- Job: the bed of a level ball screw slide; 500 a year, dry workshop.
- Datum: underside, centreline, drive-end face. Sizes in mm.
- Machine below: M6 screws in two rows 30 apart, seven at 100 pitch, centred on the length, fitted from above.
- End pieces: faces 805 apart. Drive end: four M6 at ±27, height 6.5 and ±28, height 21.5; two 4 mm dowels at ±55, height 24. Far end: two M4 at ±55, height 24.
- Two rails, 15 wide, 720 long, centred at ±35 and 385 along, seats at height 27; twelve M4 each, 60 pitch.
- Screw support on the same seats: M5 at 766 and 4 mm dowels at 776, both at ±37.
- A nut housing, ±17.4 wide, and the nut's flange, ±20 wide, pass between the rails down to height 16.
- Carriage arms pass over the sides at height 52.5.
- Slot sensors slide along one side at height 36; their leads run there too.
- Earth screw: M5, on the side away from the sensors, 50 along, height 24.
- Guide blocks: 34 wide, centred on the rails, undersides 4.3 above the seats.
- Guide load: 2.3 kN a block.

The section is constant over 805 mm, so it is extruded in 6063-T6 and only the working faces are machined. Two hollow pedestals lift the rails beside a channel 46 mm wide, which clears the 34.8 mm nut housing by 5.6 mm a side and the nut's 40 mm flange by 3 mm. Each pedestal keeps 8 mm of metal over its hollow, and the rail screws are tapped through it.

The underside is skimmed as the datum. Both seats are then cut in one holding, so the rails share their height. One rail lies against a 2 mm shoulder. The other has 0.3 mm of room and is clocked to the first.

The floor is 8 mm thick. Counterbores 3 mm deep leave the M6 heads 5 mm below the nut housing. The side walls stop at 48 mm, 4.5 mm under the carriage arms, and stand 1.5 mm clear of the guide blocks. A T-slot with a 3.4 mm mouth, 8 mm wide behind, takes sensor nuts or leads and costs nothing extra in the die.

The part in CadQuery (millimetres):

```python
"""Base."""

import math
import cadquery as cq

PX = (1, 0, 0)
NX = (-1, 0, 0)
PY = (0, 1, 0)
PZ = (0, 0, 1)
SIDES = (-1, 1)
PITCH = {3: 0.5, 4: 0.7, 5: 0.8, 6: 1, 10: 0.75, 12: 1, 16: 1.5}  # fine pitches from M10 up
CLEAR = {3: 3.4, 4: 4.5, 5: 5.5, 6: 6.6}
COUNTERBORE = {4: 7.5, 5: 9.5, 6: 11}
DRILL_POINT, CORE_RUN_OUT = 140, 2.5  # degrees; pitches drilled beyond a blind thread
REAM_STOCK = 0.2
DOWEL_D = 4
DOWEL_L = 16
DOWEL_PRESS = 0.02
BODY_L = 825
BODY_W = 120
PLATE_T = 10
BASE_L = BODY_L - 2 * PLATE_T
HALF_W = BODY_W / 2
WALL_H, WALL_T = 48, 6.5
SLOT_Z, SLOT_MOUTH = 36, 3.4
SLOT_LIP, SLOT_DEPTH, SLOT_W = 1.5, 5, 8  # T-slot behind the side groove, for the slot nuts or three leads
FLOOR_T, CHANNEL_Y, SEAT_Z, SHOULDER_H = 8, 23, 27, 2  # floor and rail pedestals
DUCT_Y, DUCT_Z, DUCT_R = (32, 55), (4, 19), 2  # hollow of each pedestal
MOUNT_Y, MOUNT_PITCH, MOUNT_COUNT = 15, 100, 7  # holes for the machine's M6 screws
RAIL_Y = 35
RAIL_X = 395
RAIL_W = 15
RAIL_PITCH = 60
RAIL_COUNT = 12
RAIL_FLOAT = 0.3  # the near rail lies against its shoulder, the far one is clocked to it
SHOULDER_Y = {-1: RAIL_Y + RAIL_W / 2, 1: RAIL_Y + RAIL_W / 2 + RAIL_FLOAT}
END_LOW = (55, 24)
DRIVE_SCREWS = [(27, 6.5), (28, 21.5)]  # y, z of the M6 screws into the base
IDLE_X = 767
IDLE_SCREW_X, IDLE_DOWEL_X, IDLE_SCREW_Y = 9, 19, 37
EARTH_X = 60
EARTH_Z = 24


def row(count, pitch, middle=0):
    return [middle + (i - (count - 1) / 2) * pitch for i in range(count)]


def pair(x, y, z):
    return [(x, side * y, z) for side in SIDES]


def mirrored(half):
    """The other half of an outline; a corner is (u, v, radius)."""
    return [(-u, v, r) for u, v, r in reversed(half)]


def base_outline():
    def half(side):
        lip, back, shoulder = HALF_W - SLOT_LIP, HALF_W - SLOT_DEPTH, SHOULDER_Y[side]
        slot = [(HALF_W, SLOT_MOUTH / 2), (lip, SLOT_MOUTH / 2), (lip, SLOT_W / 2), (back, SLOT_W / 2)]
        return [(HALF_W, 0, 0), *[(y, SLOT_Z - h, 0.4) for y, h in slot], *[(y, SLOT_Z + h, 0.4) for y, h in reversed(slot)],
                (HALF_W, WALL_H, 2), (HALF_W - WALL_T, WALL_H, 0.5), (HALF_W - WALL_T, SEAT_Z + SHOULDER_H, 1),
                (shoulder, SEAT_Z + SHOULDER_H, 0), (shoulder, SEAT_Z, 0), (CHANNEL_Y, SEAT_Z, 0), (CHANNEL_Y, FLOOR_T, 2)]
    return half(1) + mirrored(half(-1))


class Holes:
    def __init__(self, name, kind, points, out, d, depth, through=False, head=0, sink=0):
        self.name, self.kind = name, kind
        self.points, self.out = points, out
        self.d, self.depth, self.through = d, depth, through
        self.head, self.sink = head, sink


def tapped(name, points, out, m, depth, through=False):
    return Holes(name, "tapped", points, out, m, depth, through)


def clearance(name, points, out, m, depth, sink=0):
    return Holes(name, "drilled", points, out, CLEAR[m], depth, True, COUNTERBORE[m] if sink else 0, sink)


def dowelled(points, out, depth, through=False, tight=False):
    return Holes("dowel holes", "reamed", points, out, DOWEL_D + (-DOWEL_PRESS if tight else DOWEL_PRESS), depth, through)


DECK_T, DOWEL_IN = SEAT_Z - DUCT_Z[1], DOWEL_L / 2
BASE_X = PLATE_T  # RAIL_X, IDLE_X and EARTH_X count from this far before the drive-end face, where the part's own X starts
BASE_RAIL = tapped("rail screws", [(x, side * RAIL_Y, SEAT_Z) for side in SIDES for x in row(RAIL_COUNT, -side * RAIL_PITCH, RAIL_X - BASE_X)], PZ, 4, DECK_T, True)
BASE_MOUNT = clearance("mounting holes", [(x, side * MOUNT_Y, FLOOR_T) for side in SIDES for x in row(MOUNT_COUNT, -side * MOUNT_PITCH, BASE_L / 2)], PZ, 6, FLOOR_T, 3)
BASE_IDLE = tapped("idle block screws", pair(IDLE_X + IDLE_SCREW_X - BASE_X, IDLE_SCREW_Y, SEAT_Z), PZ, 5, DECK_T, True)
BASE_IDLE_DOWELS = dowelled(pair(IDLE_X + IDLE_DOWEL_X - BASE_X, IDLE_SCREW_Y, SEAT_Z), PZ, DECK_T, True, tight=True)
BASE_DRIVE = tapped("drive block screws", [p for at in DRIVE_SCREWS for p in pair(0, *at)], NX, 6, 14.5)
BASE_DOWELS = dowelled(pair(0, *END_LOW), NX, DOWEL_IN + 1, tight=True)
BASE_END = tapped("end plate screws", pair(BASE_L, *END_LOW), PX, 4, 12)
BASE_EARTH = tapped("earth screw", [(EARTH_X - BASE_X, HALF_W, EARTH_Z)], PY, 5, 10)


def facing(point, way):
    """A place at point whose Z points along way."""
    return cq.Location(cq.Plane(origin=point, xDir=PY if way[0] else PX, normal=way))


def towards(start, end, distance):
    """The point at a distance from start on the way to end."""
    part = distance / math.dist(start[:2], end[:2])
    return start[0] + part * (end[0] - start[0]), start[1] + part * (end[1] - start[1])


def outline_sketch(corners, plane="XY"):
    """A closed outline with square corners, the first of them sharp."""
    sketch = cq.Workplane(plane).moveTo(*corners[0][:2])
    for before, corner, after in zip(corners, corners[1:], corners[2:] + corners[:1]):
        u, v, r = corner
        if r:
            sketch = sketch.lineTo(*towards(corner, before, r)).tangentArcPoint(towards(corner, after, r), relative=False)
        else:
            sketch = sketch.lineTo(u, v)
    return sketch.close()


def disc(diameter, depth):
    return cq.Workplane("XY").circle(diameter / 2).extrude(-depth)


def pilot_drill(holes):
    """Diameter and full depth of the drill that goes in first."""
    if holes.kind == "tapped":
        return round(holes.d - PITCH[holes.d], 2), holes.depth + (0 if holes.through else CORE_RUN_OUT * PITCH[holes.d])
    if holes.kind == "reamed":
        return round(holes.d - REAM_STOCK, 1), holes.depth
    return holes.d, holes.depth


def point_length(diameter):
    return diameter / 2 / math.tan(math.radians(DRILL_POINT / 2))


def cut_holes(body, *patterns):
    for holes in patterns:
        core, core_depth = pilot_drill(holes)
        tool = disc(holes.d, holes.depth)
        if holes.head:
            tool = tool.union(disc(holes.head, holes.sink))
        if not holes.through:
            if core_depth > holes.depth:
                tool = tool.union(disc(core, core_depth))
            point = cq.Solid.makeCone(core / 2, 0, point_length(core), pnt=cq.Vector(0, 0, -core_depth), dir=cq.Vector(0, 0, -1))
            tool = tool.union(cq.Workplane(obj=point))
        for p in holes.points:
            body = body.cut(cq.Workplane(obj=tool.val().moved(facing(p, holes.out))))
    return body


base = outline_sketch(base_outline(), "YZ").extrude(BASE_L)
for side in SIDES:
    duct = (
        cq.Workplane("YZ")
        .center(side * sum(DUCT_Y) / 2, sum(DUCT_Z) / 2)
        .rect(DUCT_Y[1] - DUCT_Y[0], DUCT_Z[1] - DUCT_Z[0])
        .extrude(BASE_L)
        .edges("|X")
        .fillet(DUCT_R)
    )
    base = base.cut(duct)
base = cut_holes(base, BASE_RAIL, BASE_MOUNT, BASE_IDLE, BASE_IDLE_DOWELS, BASE_DRIVE, BASE_DOWELS, BASE_END, BASE_EARTH)

result = base
```
